Sensors are changed many times a day on this fixture, and your part holds them down. The sensor is 24 mm wide with 1 mm chamfers along its top, which is 14 mm above the seat. Two M4 studs stand 30 mm either side of its centre line and reach 30 mm above the seat. Finger nuts with a 7 mm face press your part down, with about 100 N each. The fixture turns upside down, so the sensor must stay put in any position. Keep within 40 mm of the centre line along the studs' row. The sensor measures magnetic fields, which rules out steel. The part is handled with bare fingers. One a year.

A flat bar across the sensor, held at both ends, presses evenly and lifts off in one move.

Each nut pushes 100 N at 30 mm from the centre, and the sensor's flat top ends at 11 mm, so the bar bends over a lever of 19 mm: 1.9 N m. At 16 mm wide and 5 thick, that is 1,900 / (16 x 5²/6) = 29 MPa, low for brass, so the bar stays straight.

Two 4.5 mm holes, 60 mm apart, drop easily over the M4 studs and still leave a ring for the 7 mm nut face. At 74 mm long, the bar has 7 mm beyond each hole's centre and stays inside the 40 mm limit.

It is laser cut from C260 brass sheet, which is non-magnetic. Corners are rounded 1.5 mm, and tumbling takes off the burrs for bare fingers.

CAD program (CadQuery, mm):

```python
"""Clamp bar; x runs along the studs' row from the centre line, z up from the sensor's top, 14 above the seat."""

import cadquery as cq

BAR_L, BAR_W, BAR_T, BAR_PITCH = 74, 16, 5, 60  # length, width, thickness, distance between the holes; the ends keep within 40 of the centre line


def strip(start, length, width, t, holes, d):
    return (
        cq.Workplane("XY")
        .center(start + length / 2, 0)
        .rect(length, width)
        .extrude(t)
        .edges("|Z")
        .fillet(1.5)
        .cut(cq.Workplane("XY").pushPoints([(x, 0) for x in holes]).circle(d / 2).extrude(t))
    )


CLAMP_BAR = dict(start=-BAR_L / 2, length=BAR_L, width=BAR_W, t=BAR_T, holes=(-BAR_PITCH / 2, BAR_PITCH / 2), d=4.5)

result = strip(**CLAMP_BAR)
```
